When a welding positioner is set up, its turning table is brought to zero by eye, against a fixed mark. This piece carries that mark. Radii are from the table's axis, heights from the fixed deck under it.

- Deck: 12 mm steel, from 120 mm radius out to 178 mm, with M6 threads at 136 and 154 mm for M6 x 20 button-head screws (heads 3.3 mm high).
- Table: 200 mm radius, its rim from 30 to 55 mm high. The zero notch, 4 mm wide, runs from the top face down to 43 mm.
- The table carries the welding return current, 500 A, and is insulated from the deck. Nothing may bridge the two.
- Turning parts and their screw heads sweep down to 20.7 mm above the deck, between 125 and 180 mm radius.
- Fixtures may overhang the table, so nothing may rise above 55 mm.
- Spatter, and knocks from clamps and hands.
- Annual quantity: 40.

The mark must stand beside the rim, but the screws lie under the turning table. That calls for an L: a low foot reaching in, and an upright outside.

The foot is 12 mm high. With the screw heads it comes to 15.3 mm and passes 5.4 mm below the turning parts. It runs out past the deck's edge to an upright 15 mm thick, whose face stands at 203 mm radius, 3 mm from the rim. That gap also keeps welding current out of the pointer and the deck. Spatter could bridge it, so it must be kept clean.

The upright ends 44 mm high. That is 1 mm above the notch's lower end, so notch and mark are read side by side, and it stays 11 mm below any fixture. The mark is a groove 2 mm wide and 1 mm deep across the top, which spatter cannot wipe off as it could paint.

I laser cut the profile from 20 mm S355, stout enough for knocks, then mill the groove and drill two 6.6 mm holes. Cutting leaves the edges sharp where hands knock against them, so I grind the cut edges off by 0.5 mm at 45 degrees before plating. Zinc plating keeps rust off.

CAD program (CadQuery, mm):

```python
"""Zero pointer. Stands by the table's rim; origin on the table's axis, on the deck."""

import cadquery as cq

CLEAR = {4: 4.5, 5: 5.5, 6: 6.6, 8: 9, 10: 11, 12: 13.5, 16: 17.5, 20: 22}
POINTER_W, POINTER_FOOT, POINTER_M = 20, 12, 6
POINTER_SCREWS = [(136, 0), (154, 0)]  # from the table's axis
POINTER_START, POINTER_FACE, POINTER_END, POINTER_H = 126, 203, 218, 44
TICK = 2


def pointer_profile():
    return [(POINTER_START, 0), (POINTER_FACE, 0), (POINTER_END, POINTER_END - POINTER_FACE), (POINTER_END, POINTER_H - 6), (POINTER_END - 6, POINTER_H),
            (POINTER_FACE, POINTER_H), (POINTER_FACE, POINTER_FOOT), (POINTER_START, POINTER_FOOT)]


# The cut edges are ground off by 0.5 at 45 degrees before plating; the solid leaves it out
part = (
    cq.Workplane("XZ")
    .polyline(pointer_profile())
    .close()
    .extrude(POINTER_W / 2, both=True)
    .edges(cq.selectors.NearestToPointSelector((POINTER_FACE, 0, POINTER_FOOT)))
    .fillet(6)
)
part = (
    part.copyWorkplane(cq.Workplane("XY", origin=(0, 0, POINTER_FOOT)))
    .pushPoints(POINTER_SCREWS)
    .hole(CLEAR[POINTER_M], POINTER_FOOT)
)
tick = cq.Workplane("XY", origin=(POINTER_END, 0, POINTER_H - TICK / 2)).box(
    3 * (POINTER_END - POINTER_FACE), TICK, TICK / 2, centered=(True, True, False)
)

result = part.cut(tick)
```
